- Closes the motor of a robot joint and holds the shaft's rear bearing.
- Datum: the housing's inner ledge, z toward the rear.
- Housing: 79 mm bore behind the ledge. Two M3 threads in the ledge, 43 mm either side of the axis, in channels 12.5 mm wide that reach 47.5 mm out.
- Square to these, motor leads with plugs already fitted must pass on both sides, in channels 13.5 mm wide. The wires lie 35.3 mm from the axis.
- Bearing: 30 x 37 x 4 at z = -3 to 1, free to slide. A wave spring behind it, 36.7 mm outside, gives 25 N at 1 mm height.
- Shaft behind the bearing: 29.8 mm. Winding: from 25.7 mm radius outward, ending at z = -0.5. Rotor, turning with the shaft: 47 mm outside, ending at z = -3.5.
- A rear housing rests on this part at z = 3; a brake plate starts at z = 3.3.
- Warm, dry. 600 a year.

With only 3.3 mm between ledge and brake, a flat cover cannot hold a 4 mm bearing and its spring. So the plate is 3 mm thick and a 43 mm hub reaches 3 mm forward, inside the winding, with about 4 mm to spare all round. It stops 0.5 mm short of the rotor, so it can't be longer.

The seat is 37.02 mm, so the bearing slides under its spring. It is 5 mm deep and ends in a 1 mm lip with a 32 mm hole for the shaft.

The part is milled from 6061. Its back is faced first; then the 78.97 mm pilot and the bearing seat are cut in one set-up, which keeps the bearing on the housing's axis. Two 8 mm ears take the screws.

The lead notches are open to the rim, 13.5 mm wide from a radius of 32.5 mm. Closed holes would have to be as big as the plugs, or the plugs fitted afterwards.

The part in CadQuery (millimetres):

```python
"""Motor cover. The housing's ledge, z = 0 in the brief, lies at z = 57 here; z points to the rear in both."""

import cadquery as cq

PILOT_PLAY = 0.03
SLIP = 0.02
EDGE = 0.3
CLEAR = {2: 2.4, 2.5: 2.7, 3: 3.4, 4: 4.5, 5: 5.5}
PAD_R = 55.5
REAR_BORE = 79
EAR_R = 43
EAR_W = 8
EAR_ROOT_R = 1.6
PAD_CHANNEL_W = 13.5
REAR_BEARING, REAR_BEARING_Z = (30, 37, 4), 54  # 6706
COVER_START, COVER_END, SPRING_SEAT_Z = 57, 60, 59
COVER_NOTCH_R = 32.5
NOTCH_CORNER = 3.2
COVER_HUB_D, COVER_SEAT_D, COVER_LIP_D = REAR_BEARING[1] + 6, REAR_BEARING[1] + SLIP, REAR_BEARING[0] + 2
COVER_T = COVER_END - COVER_START


def eared_plate(d):
    plane = cq.Workplane("XY", origin=(0, 0, COVER_START))
    ears = plane.slot2D(2 * EAR_R + EAR_W, EAR_W, 90).extrude(COVER_T)
    return (
        plane.circle(d / 2)
        .extrude(COVER_T)
        .union(ears)
        .edges("|Z")
        .filter(lambda e: abs(abs(e.Center().x) - EAR_W / 2) < 1e-3 and abs(e.Center().y) < EAR_R - 1)
        .fillet(EAR_ROOT_R)
    )


def notches(width, radius):
    """Two notches that open to the rim, opposite each other."""
    middle = (PAD_R + radius) / 2
    return (
        cq.Workplane("XY", origin=(0, 0, COVER_START))
        .pushPoints([(middle, 0), (-middle, 0)])
        .rect(PAD_R - radius, width)
        .extrude(COVER_T)
        .edges("|Z")
        .fillet(NOTCH_CORNER)
    )


def cover_plate():
    """Its notches are open, so that it passes the motor's leads with their plugs on."""
    return eared_plate(REAR_BORE - PILOT_PLAY).cut(notches(PAD_CHANNEL_W, COVER_NOTCH_R))


EAR_HOLES = [(0, EAR_R), (0, -EAR_R)]

hub = (
    cq.Workplane("XY", origin=(0, 0, REAR_BEARING_Z))
    .circle(COVER_HUB_D / 2)
    .extrude(COVER_START - REAR_BEARING_Z)
)

cover = (
    cover_plate()
    .faces(">Z")
    .workplane(origin=(0, 0, COVER_END))
    .pushPoints(EAR_HOLES)
    .hole(CLEAR[3])
    .union(hub)
    .faces("<Z")
    .workplane(origin=(0, 0, REAR_BEARING_Z))
    .cboreHole(COVER_LIP_D, COVER_SEAT_D, SPRING_SEAT_Z - REAR_BEARING_Z)
    .faces("<Z")
    .edges(cq.selectors.RadiusNthSelector(0))
    .chamfer(EDGE)
)

result = cover
```
